Floats fill the free space in a flooded underwater hull to carry its weight. This float lies in the upper half, around a cylindrical unit 150 mm across on the hull's axis; a matching lower float meets it at the axis's level. Two lie end to end in 292 mm of hull, at two places, so four are needed a year. The parts beyond them leave each row 0.15 mm of end play. From the axis, the skin's inside is at 136 mm. Frame bars 25 mm wide, with inner faces at 120.3 mm, run lengthwise 45 degrees either side of the crown and must hold the float. In one of the two places a switch holder 27 mm wide reaches in to 122 mm, 23 degrees to starboard of the crown, and its cable runs on lengthwise. The sea presses from all sides with up to 200 bar.

Lift is the whole purpose, so I fill the half ring and cut away only what the neighbours need. At 200 bar it has to be rigid syntactic foam; at 0.385 g/cm³ this piece of about 2.6 L lifts some 1.6 kg in fresh water.

The section is constant over 146 mm, which suits a router: 135 mm outside radius, 76 mm inside. Two pockets 46 mm wide have flat floors at 120.15 mm, so the frame bars keep the float from turning or rising, with 0.15 mm of play. Inside corners are rounded to 10.5 mm for a 20 mm cutter.

A groove 40 mm wide, down to 120 mm, is there for the switch holder and its cable. A floor at 121 mm would be too tight: the groove's rounded corners would leave the holder's edges only 0.2 mm, and a float that turns by 0.2 degrees, within its play, would touch the holder. The floor at 120 mm leaves 1.1 mm, more than that play takes up, and costs another 4 g of lift. Only two of the four floats need the groove. I cut it in all of them, as it costs about 48 g of lift each and leaves one shape to program and stock.

The part in build123d (millimetres):

```python
"""Deck float. The origin is on the hull's axis; z (UP here) runs forward along the hull, y points to the crown and x to port."""

from build123d import *

UP = (0, 0, 1)
STRINGER_W = 25
STRINGER_R = 120.3
STRINGER_ANGLES = (45, 135, 225, 315)
FLOAT_R = 135
FLOAT_BORE = 76
FLOAT_CORNER = 10.5
FLOAT_GROOVE_R = 120  # 2 mm below the switch holder, so that the rounded corners clear its edges
FLOAT_PLAY = 0.15
CELL_FLOAT_T = 146
KEY_ANGLE = 113


def float_disc(r=FLOAT_R):
    """The hull's section, with flats that the stringers hold."""
    with BuildSketch() as sketch:
        Circle(r)
        with PolarLocations(STRINGER_R - FLOAT_PLAY, len(STRINGER_ANGLES), STRINGER_ANGLES[0]):
            RectangleRounded(30, STRINGER_W + 2 * FLOAT_CORNER, FLOAT_CORNER, align=(Align.MIN, Align.CENTER), mode=Mode.SUBTRACT)
    return sketch.sketch


def skin_groove(angle, width):
    with BuildSketch() as sketch:
        with PolarLocations(FLOAT_GROOVE_R, 1, angle):
            RectangleRounded(30, width, FLOAT_CORNER, align=(Align.MIN, Align.CENTER))
    return sketch.sketch


cut_out = skin_groove(KEY_ANGLE, 40)

with BuildPart() as part:
    with BuildSketch():
        add(float_disc())
        Circle(FLOAT_BORE, mode=Mode.SUBTRACT)
        add(cut_out, mode=Mode.SUBTRACT)
        split(bisect_by=Plane.ZX)
    extrude(amount=CELL_FLOAT_T, dir=UP)

result = part.part
```
